Beside the base of an industrial robot, a polyurethane buffer steadies the parked arm from the side, and this part carries that buffer. Take as datum a point on the base's level top face, with x forward, y left and z up: the face has two M10 threads at x = ±18, y = −60 mm, and the buffer, 40 × 40 mm with one M8 screw, needs its back in the plane y = 0 with its centre at x = −87, z = 146 mm, facing left. A sheet lid starts at x = −38 mm and runs rearward, its screw heads 10 mm above the face; allow a sideways push of 500 N on the buffer, indoors, for 500 robots a year.

The buffer stands high and to the rear of its screws, with a lid in between. One plate bent once can reach it: a 70 mm wide foot on the base, and an upright blade that leans rearward over the lid.

The blade's lower edge is about 35 mm above the base face where it crosses the lid's edge, well clear of the screw heads. Its narrowest part is about 41 mm wide. There, 500 N at 98 mm gives 49 Nm, and 49,000 / (41 × 9.53² / 6) is about 79 MPa. Twist brings that to about 90 MPa, under half the yield of S235.

The 9.53 mm thickness also gives the M8 thread more than one diameter of grip, so no nut is needed behind the buffer. The bend has a 12 mm inside radius.

Laser cutting and one bend need no tooling of their own. The piece is tumbled and painted.

The part in CadQuery (millimetres):

```python
"""Rest bracket."""

import math
import cadquery as cq

# Plate bent once: the foot lies on z = 0 toward -y, the blade stands with its outside on y = 0.
sheet = 9.53
bend = 12
edge = sheet + bend
left, right = -35, 35
foot_end = -74

# The blade's corners (x, height, radius) count from the bend.
blade_corners = [
    (35, 0, 0),
    (35, 22, 20),
    (-62, 72, 40),
    (-62, 150, 8),
    (-112, 150, 8),
    (-112, 52, 60),
    (-35, 12, 6),
    (-35, 0, 0),
]

holes = [(-18, -60), (18, -60)]
screw_clear = 11.0
REST_DAMPER = (-87, 0, 146)
damper_thread = 8

# Foot and bend
diagonal = math.sqrt(0.5)
bracket = (
    cq.Workplane("YZ", origin=(left, 0, 0))
    .moveTo(foot_end, 0)
    .lineTo(-edge, 0)
    .threePointArc((-edge + edge * diagonal, edge - edge * diagonal), (0, edge))
    .lineTo(-sheet, edge)
    .threePointArc((-edge + bend * diagonal, edge - bend * diagonal), (-edge, sheet))
    .lineTo(foot_end, sheet)
    .close()
    .extrude(right - left)
)

# Blade
blade = (
    cq.Workplane("XZ", origin=(0, 0, edge))
    .polyline([(x, z) for x, z, _ in blade_corners])
    .close()
    .extrude(sheet)
)
for x, z, radius in blade_corners:
    if radius:
        corner = cq.selectors.NearestToPointSelector((x, -sheet / 2, edge + z))
        blade = blade.edges(corner).fillet(radius)

bracket = bracket.union(blade)

# The screw holes of the foot
bracket = (
    bracket.copyWorkplane(cq.Workplane("XY", origin=(0, 0, sheet)))
    .pushPoints(holes)
    .hole(screw_clear)
)

# The damper's tapped hole
bracket = (
    bracket.copyWorkplane(cq.Workplane("XZ"))
    .pushPoints([(REST_DAMPER[0], REST_DAMPER[2])])
    .circle(damper_thread / 2)
    .cutBlind(sheet)
)

result = bracket
```
